- Carries a plastic gear at its height above a ball bearing, on an upright roller shaft.
- Datum: the top of the bearing's inner ring. The ring is about 20.4 mm across; the outer ring beside it stands still.
- The gear's underside belongs at 8.5 mm.
- The shaft's neck is 13.97 mm in diameter.
- A fixed housing surrounds the shaft up to 4 mm, with a 28 mm hole. Screw heads on it reach to 6.8 mm, under the gear.
- The gear turns at up to 420 rpm. A washer on the shaft's end keeps it from rising but doesn't clamp it, so only its weight rests here.
- 750 a year.

The gear must run above the fixed screw heads, so a plain ring 8.5 mm long stands between it and the bearing. That leaves 1.7 mm over the heads.

The outside is 20 mm. The ring then touches only the bearing's inner ring, which turns with it, and it has 4 mm of air all round in the housing's hole. The 14.2 mm bore slides over the neck by hand.

The load is only the gear's weight, so strength decides nothing. S235 bar turns quickly, and its faces keep their length against the hard bearing ring. Chamfers of 0.5 mm at all edges help it over the shaft.

The part in FreeCAD (millimetres):

```python
"""Gear spacer. z is the height over the floor; the top of the bearing's inner ring, the brief's datum, is at z = 593.5."""

import FreeCAD as App
import Part
from FreeCAD import Vector

LEAD = 0.5  # lead-in chamfer of shafts and bores
BASE_Z, BASE_T, ROOF_Z, ROOF_T = 25, 5, 577, 8  # underside and thickness of the plates below and above the roller
BASE_TOP, ROOF_TOP = BASE_Z + BASE_T, ROOF_Z + ROOF_T
GEAR_LOW = ROOF_TOP + 17
GEAR_BORE = 14
FLOAT = 1
ROLLER_BEARING = (15, 32, 9)
REGISTER = 1.5
HOUSING_Z = (BASE_TOP - REGISTER, ROOF_TOP - REGISTER)


def turned(corners):
    """Revolves corners (radius, z) about z."""
    points = [Vector(r, 0, z) for r, z in corners]
    face = Part.Face(Part.makePolygon(points + points[:1]))
    return face.revolve(Vector(0, 0, 0), Vector(0, 0, 1), 360)


low = HOUSING_Z[1] + FLOAT + ROLLER_BEARING[2]
outer, inner = 20 / 2, (GEAR_BORE + 0.2) / 2
spacer = turned([
    (inner + LEAD, low),
    (outer - LEAD, low),
    (outer, low + LEAD),
    (outer, GEAR_LOW - LEAD),
    (outer - LEAD, GEAR_LOW),
    (inner + LEAD, GEAR_LOW),
    (inner, GEAR_LOW - LEAD),
    (inner, low + LEAD),
])

result = spacer
Part.show(result)
```
